This gear turns the head of a small companion robot. It sits on a micro servo whose output points down, and meshes with a gear on the head's axis, 31.5 mm away. That gear has 20 teeth of module 1.5 and 20° pressure angle, is 6 mm thick, and has its teeth thinned by 0.18 mm. Its bearing lets it shift 0.2 mm sideways, and on its seat it can lie another 0.15 mm off the axis. A flange 33 mm across lies right above its teeth. With head and servo at their middles, one of its teeth points at the servo's axis, and the horn lies square to the line between the axes. The servo's double-arm horn is 21 mm long, 7.2 mm wide and 1.5 mm thick in the arms, with its lower face 3 mm above the other gear's underside; an M2 screw enters the spline from below. The servo stalls at 0.18 N m and has 90° of travel to each side, while the head must reach 92°. It runs dry, indoors. One goes into each of 20 robots a year.

A centre distance of 31.5 mm at module 1.5 needs 42 teeth in all, so this gear has 22. The head then turns 1.1 times as far as the servo, and 92° costs only 84° of its travel.

Stall puts 0.18 / 0.0165 = 11 N on the teeth. Over 5 mm of width that is about 4 MPa at the root, which is little for PA12. Powder printing makes teeth and pocket in one go, and the gear is printed flat so that the teeth come out true.

I thin these teeth by 0.18 mm too, for 0.35 mm of backlash. The head's gear can come 0.2 + 0.15 = 0.35 mm closer, which takes up 0.25 of it and leaves 0.1 for errors in printing. This gear's 0.15 mm of play on the horn could take up that 0.1 as well, and the teeth would bind. So, with head and servo at their middles, the gear is pressed away from the head's axis while its screw is tightened. It turns less than 90° either way, so it never comes nearer.

The horn lies in a pocket 2 mm deep with 0.15 mm of play, so its arms carry the torque. The 3 mm floor under it has a 2.4 mm hole for the screw. Chamfered tooth ends slide into mesh from below.

The model, in CadQuery:

```python
"""Servo gear. The horn lies in its pocket, and the spline's screw holds both.

Heights are counted from the floor that the robot stands on: the undersides of both gears lie at z = 96.
The servo's axis is the z axis, and the head's axis lies at -y.
"""

import math
import cadquery as cq

M2_CLEAR = 2.4
PLAY = 0.3  # the teeth are drawn this far past their tips, then trimmed
LEAD_IN = 0.4
GRIP = 0.02  # tolerance for finding the corners at the teeth's roots
MODULE = 1.5
PRESSURE_ANGLE = 20
BACKLASH = 0.35
SERVO_TEETH = 22
GEAR_Z = 96
SERVO_GEAR_T = 5
TOOTH_CHAMFER = 0.8
GEAR_PLAY = 0.15
SERVO_Z = 114
HORN_TOP = 15
HORN_REACH = 10.5
HORN_W = 7.2


def spur_gear(teeth, width):
    """Involute teeth on z = GEAR_Z, one of them on +x, with their ends chamfered to slide into mesh."""
    pitch = MODULE * teeth / 2
    base, root, tip = pitch * math.cos(math.radians(PRESSURE_ANGLE)), pitch - 1.25 * MODULE, pitch + MODULE

    def unrolled(r):
        angle = math.acos(min(base / r, 1))
        return math.tan(angle) - angle

    def flank(r, side):
        angle = (math.pi * MODULE - BACKLASH) / (4 * pitch) + unrolled(pitch) - unrolled(r)
        return r * math.cos(angle), side * r * math.sin(angle)

    radii = [base + (tip + PLAY - base) * (k / 6) ** 2 for k in range(7)]
    plane = cq.Workplane("XY", origin=(0, 0, GEAR_Z - 1))
    tooth = (
        plane.moveTo(*flank(root - 1, -1))
        .lineTo(*flank(base, -1))
        .spline([flank(r, -1) for r in radii[1:]], includeCurrent=True)
        .lineTo(*flank(tip + PLAY, 1))
        .spline([flank(r, 1) for r in radii[-2::-1]], includeCurrent=True)
        .lineTo(*flank(root - 1, 1))
        .close()
        .extrude(width + 2)
    )
    outline = plane.circle(root).extrude(width + 2)
    for i in range(teeth):
        outline = outline.union(tooth.rotate((0, 0, 0), (0, 0, 1), 360 * i / teeth))
    outline = (
        outline.edges("|Z")
        .filter(lambda e: math.hypot(e.Center().x, e.Center().y) < root + GRIP)
        .fillet(0.3 * MODULE)
    )
    return (
        cq.Workplane("XY", origin=(0, 0, GEAR_Z))
        .circle(tip)
        .extrude(width)
        .edges("%CIRCLE")
        .chamfer(TOOTH_CHAMFER)
        .intersect(outline)
    )


pocket = (
    cq.Workplane("XY", origin=(0, 0, SERVO_Z - HORN_TOP))
    .slot2D(2 * (HORN_REACH + GEAR_PLAY), HORN_W + 2 * GEAR_PLAY)
    .extrude(SERVO_GEAR_T)
)
gear = spur_gear(SERVO_TEETH, SERVO_GEAR_T).cut(pocket)
top = GEAR_Z + SERVO_GEAR_T
gear = (
    gear.faces(">Z")
    .edges(cq.selectors.BoxSelector((-HORN_REACH - 1, -HORN_W, top - 1), (HORN_REACH + 1, HORN_W, top + 1)))
    .chamfer(LEAD_IN)
)
gear = gear.faces("<Z").workplane(origin=(0, 0, GEAR_Z)).hole(M2_CLEAR)

result = gear
```
